Design the dark skirt that wraps the nose and sides of a robotic mower below its top shell. Sizes are from the drive axle, the ground and the centreline. The shell's lower edge runs from 184.5 mm high at 421 mm ahead to 213 mm at 52 mm ahead, with screw bosses that end 1 mm above it at 405.5/±76, 320/±161, 215/±164 and 85/±167 mm. The inner tub offers four screw lugs, 170 mm high, at 290/±164 and 125/±166 mm. A 200 N lean on the shell must reach them.

A charging block, whose 68 × 15 mm port opens 417 mm ahead, fastens 412 mm ahead, 153 mm high, at ±46 mm; the dock's tongue arrives up to 10 mm off line sideways. The bumper's top is at 122 mm, and it moves back by 12 mm. At rest its sides end about 375 mm ahead, but a tail within ±175 mm runs on inside the skirt to 355 mm ahead. The wheels have a 105 mm radius. Outdoors, 20,000 a year.

This is a large visible cover in sun and rain, so I mould it in ASA with 3 mm walls. The sides lean inward toward the top, which lets the core draw downward. Only the collar of the charging opening and the two bosses beside it lie across that draw: they need a slide inside the nose that first backs off rearward by about 20 mm, and the opening needs one that leaves forward.

A flange along the top, 0.3 mm under the shell's edge, takes the eight shell screws. The flange slopes with the seam, so each screw gets a level pad. Four posts of 8.6 mm run down from it onto the tub's lugs. They take the 200 N lean down to the lugs, and even if one post takes it all, it sees less than 5 MPa. A bare flange would be the weak spot: the lean comes in at the shell's screws, 30 mm or more from the posts, and crosses from the skirt's wall to the post. On one post that would be 200 N × 13 mm over a strip about 35 mm wide and 3 mm thick, or 50 MPa, which is about where ASA yields. So a rib runs under the flange from each post to the skirt's wall, 15 mm deep, and 2 mm thick at the flange with a taper for the downward draw. It raises the strip's section modulus from about 52 to 154 mm³, which brings the stress down to about 17 MPa. The shell's screws sit about as far from the wall, but need no rib: there the flange can bend by only 0.3 mm before the shell's edge lands on the skirt's wall. With ASA's modulus of about 2,200 MPa that is 3 × 2,200 × 3 × 0.3 / (2 × 13²), or about 18 MPa.

The charging opening is a single taper from about 90 × 33 mm at the sloping nose to the 68 × 15 mm port. The mouth gives 11 mm of sideways capture, and with no step inside, the tongue can't catch. Two bosses beside it take the charging block.

Over the bumper the lower edge stops at 123 mm, 1 mm clear. Behind it the skirt drops to about 45 mm, then ends in a faceted arch that stays at least 8 mm from the tyre.

The model, in FreeCAD:

```python
"""Lower body."""

import math

import FreeCAD as App
import Part
from FreeCAD import Vector

WALL = 3
DRAFT, FINE_DRAFT = 1, 0.6  # degrees on walls; on bosses, ribs and bores
BOSS, PILOT, CLEAR = 8, 3.1, 4.4  # 3.9 thread-forming screw
SMALL_BOSS = 6
SMALL_PILOT = 2.3
SIDES = (-1, 1)
SEAM = [(-421, 184.5), (58, 222), (147, 264)]  # (x, z) of the joint under the silver shell
SEAM_GAP = 0.3
SEAM_ROW = [(-421, 174, 184.5, 62, 62), (-180, 181, 203.5, 130, 130), (58, 186, 222, 3, 3), (147, 82, 264, 3, 3)]
HEM_ROW = [(-444, 180, 30, 60, 60), (-180, 185, 30, 130, 130), (58, 190, 30, 3, 3), (151, 86, 30, 3, 3)]
KNUCKLE_ROW = [(-439, 177, 140, 60, 60), (-180, 182.5, 140, 130, 130), (58, 187.5, 140, 3, 3), (149, 84, 140, 3, 3)]
BODY_ROWS = [HEM_ROW, KNUCKLE_ROW, SEAM_ROW]
SKIRT_EDGE = [(-470, 123), (-363, 123), (-361, 48), (-116, 45), (-114, 136), (-70, 207), (-53, 208.5), (-52.5, 230)]  # (x, z)
LEDGE_HALF, LEDGE_NOSE = 155, -401  # inner edge of the lower body's top flange
LEDGE_SCREWS = [(-405.5, 76), (-320, 161), (-215, 164), (-85, 167)]  # lower body to shell
FUNNEL_X, FUNNEL_Z = (-440, -417), 153
FUNNEL_MOUTH, PORT = (98, 40, 15), (68, 15, 6)  # width, height, corner
BLOCK_SCREW_Y = 46
BLOCK_FLOOR_X = -408
RIM_Z = 170
BODY_SCREWS = [(-290, 164), (-125, 166)]
POST_RIB = (2, 15)  # thickness at the flange, and depth under it


def slope(degrees):
    return math.tan(math.radians(degrees))


def along(line, x):
    """Height of a line of (x, z) points at x."""
    (x0, z0), (x1, z1) = line[:2] if x < line[1][0] else line[-2:]
    return z0 + (z1 - z0) * (x - x0) / (x1 - x0)


def both(points):
    """Each point on the left and on the right."""
    return [(x, s * y) for x, y in points for s in SIDES]


def peg(d, z0, z1, at=(0, 0), draft=FINE_DRAFT):
    """A round boss or core pin, d across at z0, that narrows toward z1 (and widens, with a negative draft)."""
    base, way, high = Vector(at[0], at[1], z0), Vector(0, 0, math.copysign(1, z1 - z0)), abs(z1 - z0)
    if not draft:
        return Part.makeCylinder(d / 2, high, base, way)
    return Part.makeCone(d / 2, d / 2 - high * slope(draft), high, base, way)


def pilot(d, z0, z1, at=(0, 0), lead=0.4):
    """The cored hole for a thread-forming screw, d across at its mouth, with a lead-in."""
    way = math.copysign(1, z1 - z0)
    mouth, tip = d / 2 - lead * slope(FINE_DRAFT), d / 2 - abs(z1 - z0) * slope(FINE_DRAFT)
    hole = spun([(0, z0), (mouth + lead, z0), (mouth, z0 + way * lead), (tip, z1), (0, z1)])
    return hole.translated(Vector(at[0], at[1], 0))


def spun(profile):
    """A profile of (r, z) points turned about z."""
    points = [Vector(r, 0, z) for r, z in profile]
    face = Part.Face(Part.makePolygon(points + points[:1]))
    return face.revolve(Vector(0, 0, 0), Vector(0, 0, 1), 360)


def outline(points, z, r=0, inset=0.0):
    """A closed outline at height z, counter-clockwise, with corners of radius r (one, or one for each), moved in by inset."""
    corners, bends = [Vector(x, y, z) for x, y in points], []
    for k, radius in enumerate(r if isinstance(r, (list, tuple)) else [r] * len(points)):
        a = (corners[k] - corners[k - 1]).normalize()
        b = (corners[(k + 1) % len(corners)] - corners[k]).normalize()
        turn = math.atan2(a.cross(b).z, a.dot(b))
        left = Vector(-a.y - b.y, a.x + b.x, 0).normalize()
        p = corners[k] + left * (inset / math.cos(turn / 2))
        if radius:
            radius -= math.copysign(1, turn) * inset
        reach = radius * abs(math.tan(turn / 2))
        bulge = math.copysign(radius, turn) * (1 / math.cos(turn / 2) - 1)
        bends.append((p - a * reach, p + left * bulge, p + b * reach))
    edges = []
    for (start, middle, end), following in zip(bends, bends[1:] + bends[:1]):
        if (start - end).Length > 1e-6:
            edges.append(Part.Arc(start, middle, end).toShape())
        edges.append(Part.makeLine(end, following[0]))
    return Part.Wire(edges)


def prism(points, z0, z1, r=0, draft=DRAFT):
    """An outline at z0 that is drawn in toward z1."""
    return Part.makeLoft([outline(points, z0, r), outline(points, z1, r, abs(z1 - z0) * slope(draft))], True, True)


def across(points, y0=-300, y1=300):
    """A side view of (x, z) points, drawn across the mower."""
    corners = [Vector(x, y0, z) for x, z in points]
    return Part.Face(Part.makePolygon(corners + corners[:1])).extrude(Vector(0, y1 - y0, 0))


def below(line, drop=0.0, xs=(-520, 220)):
    """All that lies under a line of (x, z) points."""
    knees = [xs[0], *(x for x, _ in line[1:-1]), xs[1]]
    return across([*((x, along(line, x) - drop) for x in knees), (xs[1], 0), (xs[0], 0)])


def lengthwise(shape):
    """Lays a shape so that its x, y, z become the mower's y, z, x."""
    return shape.rotated(Vector(0, 0, 0), Vector(1, 1, 1), 120)


def skin_corners(rows, wall):
    """The corners of the rows, moved in by the wall."""
    lines = [[Vector(r[0][0], 0, r[0][2]), *(Vector(*c[:3]) for c in r), Vector(r[-1][0], 0, r[-1][2])] for r in rows]

    def moved(i, j):
        p = lines[i][j]
        onward = [(lines[i][k] - p) * (k - j) for k in (j - 1, j + 1)]
        upward = [(lines[k][j] - p) * (k - i) for k in (i - 1, i + 1) if 0 <= k < len(lines)]
        normals = [a.cross(b).normalize() for a in onward for b in upward]
        mean = sum(normals, Vector()).normalize()
        return p + mean * (wall * len(normals) / sum(mean.dot(n) for n in normals))

    return [[moved(i, j) for j in range(1, len(line) - 1)] for i, line in enumerate(lines)]


def skin_loops(rows, corners):
    """Each row as a closed loop of control points, three to a corner."""
    flip, loops = lambda p: Vector(p.x, -p.y, p.z), []
    for row, points in zip(rows, corners):
        line, half = [flip(points[0]), *points, flip(points[-1])], []
        for (*_, before, after), a, p, b in zip(row, line, line[1:], line[2:]):
            half += [p + (a - p).normalize() * before, p, p + (b - p).normalize() * after]
        loops.append(half + [flip(p) for p in reversed(half)])
    return loops


def skin_bands(loops, blends):
    """Straight bands between the loops, and a round blend over each inner loop; and the loop at which they end."""
    toward = lambda p, q, far: p + (q - p) * min(far / (q - p).Length, 0.47)
    bands, last = [], loops[0]
    for k, (before, after) in enumerate(blends, 1):
        start = [toward(p, q, before) for p, q in zip(loops[k], loops[k - 1])]
        end = [toward(p, q, after) for p, q in zip(loops[k], loops[k + 1])]
        bands, last = bands + [[last, start], [start, loops[k], end]], end
    return bands, last


def spans(loop):
    return [span for k in range(0, len(loop), 3) for span in ([k, k + 1, k + 2], [k + 2, (k + 3) % len(loop)])]


def patch(poles):
    surface = Part.BezierSurface()
    surface.increase(len(poles) - 1, len(poles[0]) - 1)
    for i, row in enumerate(poles, 1):
        for j, pole in enumerate(row, 1):
            surface.setPole(i, j, pole)
    return surface.toShape()


def patches(bands):
    return [patch([[loop[k] for k in span] for loop in band]) for band in bands for span in spans(band[0])]


def curve(loop, span):
    points = [loop[k] for k in span]
    if len(points) == 2:
        return Part.makeLine(*points)
    bezier = Part.BezierCurve()
    bezier.setPoles(points)
    return bezier.toShape()


def flat_end(loop):
    return Part.Face(Part.Wire([curve(loop, span) for span in spans(loop)]))


def body_skin(wall=0.0):
    """The dark lower body as one solid, less a wall all round; it runs on past the seam and the hem."""
    loops = skin_loops(BODY_ROWS, skin_corners(BODY_ROWS, wall))
    loops[0] = [Vector(p.x, p.y, HEM_ROW[0][2] - wall) for p in loops[0]]
    loops[-1] = [a + (a - b).normalize() * 8 for a, b in zip(loops[-1], loops[-2])]
    bands, last = skin_bands(loops, [(4, 4)])
    top = [Vector(p.x, p.y, 290 + wall) for p in loops[-1]]
    faces = [flat_end(loops[0]), *patches([*bands, [last, loops[-1]], [loops[-1], top]]), flat_end(top)]
    return Part.Solid(Part.Shell(faces))


def funnel(grow=0.0):
    """One taper from the mouth to the port, with no ledge to stop the dock's tongue."""
    sections = []
    for x, (w, h, r) in zip(FUNNEL_X, (FUNNEL_MOUTH, PORT)):
        y, low, high = w / 2 + grow, FUNNEL_Z - h / 2 - grow, FUNNEL_Z + h / 2 + grow
        sections.append(outline([(-y, low), (y, low), (y, high), (-y, high)], x, r + grow))
    return lengthwise(Part.makeLoft(sections, True, True))


def over_hem():
    return across([*SKIRT_EDGE, (SKIRT_EDGE[-1][0], 260), (SKIRT_EDGE[0][0], 260)])


def level_pad(at, drop):
    """A level seat for a screw through a flange that slopes with the seam."""
    z = along(SEAM, at[0])
    return peg(10, z - drop, z + 1, at)


def post_rib(at):
    """A rib under the flange, from a post out to the skirt's wall."""
    (x, y), (thick, deep), z = at, POST_RIB, along(SEAM, at[0]) - SEAM_GAP - WALL
    y0, y1 = sorted((y, math.copysign(200, y)))
    plan = [(x - thick / 2, y0), (x + thick / 2, y0), (x + thick / 2, y1), (x - thick / 2, y1)]
    return prism(plan, z + 1, z - deep, 0, FINE_DRAFT).common(body_skin(WALL / 2))


room = body_skin(WALL).common(below(SEAM, SEAM_GAP + WALL))
room = room.fuse(prism([(LEDGE_NOSE, -LEDGE_HALF + 4), (0, -LEDGE_HALF - 6), (0, LEDGE_HALF + 6), (LEDGE_NOSE, LEDGE_HALF - 4)], 160, 240, [42, 0, 0, 42])).removeSplitter()
room = room.cut(funnel(WALL + 0.2))

body = body_skin().common(over_hem()).common(below(SEAM, SEAM_GAP))
body = body.cut(room)
body = body.fuse([level_pad(at, 4) for at in both(LEDGE_SCREWS)]).removeSplitter()
body = body.fuse([peg(BOSS + 0.6, RIM_Z, along(SEAM, at[0]) - 2, at, -FINE_DRAFT) for at in both(BODY_SCREWS)]).removeSplitter()  # stand on the tub
body = body.fuse([post_rib(at) for at in both(BODY_SCREWS)]).removeSplitter()  # carry a lean on the shell from the wall to the posts
body = body.fuse([lengthwise(peg(SMALL_BOSS, BLOCK_FLOOR_X - 4, FUNNEL_X[0], (s * BLOCK_SCREW_Y, FUNNEL_Z), -FINE_DRAFT)).common(body_skin(WALL / 2)) for s in SIDES]).removeSplitter()
body = body.cut(funnel())
body = body.cut([lengthwise(pilot(SMALL_PILOT, BLOCK_FLOOR_X - 4, BLOCK_FLOOR_X - 14, (s * BLOCK_SCREW_Y, FUNNEL_Z))) for s in SIDES])
body = body.cut([peg(CLEAR, along(SEAM, at[0]) - 6, along(SEAM, at[0]) + 2, at, 0) for at in both(LEDGE_SCREWS)])
body = body.cut([pilot(PILOT, RIM_Z, RIM_Z + 12, at) for at in both(BODY_SCREWS)])
body = body.cut([peg(CLEAR, RIM_Z + 12, 215, at, -FINE_DRAFT) for at in both(BODY_SCREWS)])

result = body.removeSplitter()
Part.show(result)
```
